- Where it goes: across the outside of a plant case's end wall, as a low ornamental rail.
- Datum: the middle of the wall's width, on the plane of its edge posts' faces.
- The wall is 130.4 mm wide. A post with a 3.5 mm face edges each side, and the rail is joined to both.
- A 1.2 mm upright wire stands on the same plane at the middle. The rail passes outside it and is joined to it.
- The posts' outer edges are the limit: the rail may not project past them.
- Handling loads only. Indoor air, in sun.
- Yearly need: 40,000.

A straight wire over the upright would stand off both posts by the upright's thickness. The rail is therefore bent slightly: its middle stands 1.2 mm out and its ends return to the posts' plane. That takes about 1° of slope on each side, blended by a 20 mm radius.

It is 1.2 mm C260 brass wire, shaped on a CNC wire former, and solders to brass posts and uprights. At 129 mm long it laps each post by 2.8 mm, and stops 0.7 mm short of the post's outer edge.

CAD program (OpenSCAD, mm):

```openscad
/*
End rail. x runs along it and z points out from the wall.

The origin is at the middle of the wall's width, level with the wire's middle at its ends: 0.6 mm outside the posts' faces.
*/

$fn = 96;

GLASS = 2;
GLASS_PLAY = 0.3;
STRIP = 0.5;  // thickness of the posts' brass
FACE = 3.5;
THICK = GLASS + GLASS_PLAY + 2 * STRIP;
HOUSE_W = 137;
WIRE = 1.2;
LAP = 2.8;
RAIL_R = 20;
BEND_STEPS = 6;
END_WALL = HOUSE_W - 2 * THICK;

// The rail runs from post to post, over the upright at the middle.
// Each point is [x, z, tilt of the wire's section].
function rail_path(base) =
    let (
        end = base / 2 - FACE + LAP,
        slope = atan2(WIRE, end),
        centre_z = WIRE - RAIL_R / cos(slope)
    )
    [
        [-end, 0, -slope],
        for (i = [0 : BEND_STEPS])
            let (a = slope * (2 * i / BEND_STEPS - 1))
            [RAIL_R * sin(a), centre_z + RAIL_R * cos(a), a],
        [end, 0, slope]
    ];

// Round wire of diameter d along a path in the xz plane.
module wire(path, d) {
    n = $fn;
    last = len(path) - 1;

    points = [
        for (p = path, j = [0 : n - 1])
            let (t = 360 * j / n, r = d / 2 * cos(t))
            [p[0] + r * sin(p[2]), d / 2 * sin(t), p[1] + r * cos(p[2])]
    ];
    sides = [
        for (i = [0 : last - 1], j = [0 : n - 1])
            let (k = (j + 1) % n)
            [i * n + j, i * n + k, (i + 1) * n + k, (i + 1) * n + j]
    ];
    start_cap = [for (j = [n - 1 : -1 : 0]) j];
    end_cap = [for (j = [0 : n - 1]) last * n + j];

    polyhedron(points, concat([start_cap], sides, [end_cap]));
}

wire(rail_path(END_WALL), WIRE);
```
